Design the first gear of a small servo, carried on the motor's shaft. Heights are from the motor's front face.

- Shaft: 1.5 mm, tolerance h6, plain, ending at 3.6 mm. Its rear end can be supported during assembly.
- The mating brass wheel has 50 teeth of module 0.3, 20 degrees, without profile shift. It is 9.1 mm away and spans 2.8 to 3.8 mm in height.
- Reduction 5 : 1.
- Up to 29 mN m, reversing, and 24,500 rpm without load.
- It turns in a 4.4 mm hole that is closed at 4.1 mm. The motor's centring collar fills the lowest 1 mm.
- Greased, indoors; never removed from the shaft.
- 3,000 a year.

Five to one against 50 teeth means 10 teeth. Without shift the centres would be 9.0 mm, so a shift of 0.35 fills the remaining 0.1 mm. It also thickens the roots, which would otherwise be badly undercut on so few teeth. The tips come to 3.81 mm, about 0.3 mm clear of the hole.

The load is small: 29 mN m at a 1.5 mm radius is 19 N, or 64 MPa over 1 mm of width before the tooth's form is counted. Brass carries that, and it turns and hobs cleanly from bar.

With no flat or key on the shaft, friction must drive. The bore is 0.025 mm under the shaft and is sized before the teeth are cut. It is held to H7, 1.475 to 1.485 mm, so that even the thinnest h6 shaft, 1.494 mm, is 0.009 mm tight in it. There is 0.49 mm of brass between bore and tooth root. The pinion is 1.8 mm long, of which 1.5 mm is on the shaft, and it covers the wheel's full width with some over at both sides.

CAD program (CadQuery, mm):

```python
"""Motor pinion. Height 0 is its lower end, 2.1 mm above the motor's front face."""

from math import acos, cos, pi, radians, sin, tan
import cadquery as cq

SHAFT_PRESS = 0.025  # the pinion on the motor's h6 shaft; it stays tight in the widest bore
EDGE = 0.1
BACKLASH = 0.01  # off the tooth thickness

MODULE = 0.3
COUNT = 10
SHIFT = 0.35
PRESSURE_ANGLE = 20
TIP_D = round(MODULE * (COUNT + 2 + 2 * SHIFT), 3)
ROOT_D = round(MODULE * (COUNT - 2.5 + 2 * SHIFT), 3)
MOTOR_PINION_L = 1.8
MOTOR_SHAFT_D = 1.5


def polar(r, angle):
    return r * cos(angle), r * sin(angle)


def gear_outline():
    """Involute spur teeth, the first on +x."""
    alpha, step = radians(PRESSURE_ANGLE), 2 * pi / COUNT
    pitch_r, tip_r, root_r = MODULE * COUNT / 2, TIP_D / 2, ROOT_D / 2
    base_r = pitch_r * cos(alpha)
    thickness = MODULE * (pi / 2 + 2 * SHIFT * tan(alpha)) - BACKLASH
    radii = [base_r + (tip_r - base_r) * (k / 4) ** 1.5 for k in range(5)]
    flank = [(r, thickness / 2 / pitch_r + tan(alpha) - alpha - tan(acos(base_r / r)) + acos(base_r / r)) for r in radii]
    tip_half, root_half = flank[-1][1], flank[0][1]
    outline = cq.Workplane("XY").moveTo(*polar(root_r, -root_half))
    for centre in (k * step for k in range(COUNT)):
        rising = [polar(r, centre - half) for r, half in flank]
        falling = [polar(r, centre + half) for r, half in reversed(flank)]
        outline = (
            outline.lineTo(*rising[0])
            .spline(rising[1:], includeCurrent=True)
            .threePointArc(polar(tip_r, centre), falling[0])
            .spline(falling[1:], includeCurrent=True)
            .lineTo(*polar(root_r, centre + root_half))
            .threePointArc(polar(root_r, centre + step / 2), polar(root_r, centre + step - root_half))
        )
    return outline.close()


pinion = (
    gear_outline()
    .extrude(MOTOR_PINION_L)
    .faces(">Z")
    .workplane(origin=(0, 0, 0))
    .hole(MOTOR_SHAFT_D - SHAFT_PRESS)
    .edges("%CIRCLE")
    .edges(cq.selectors.RadiusNthSelector(0))
    .chamfer(EDGE)
)

result = pinion
```
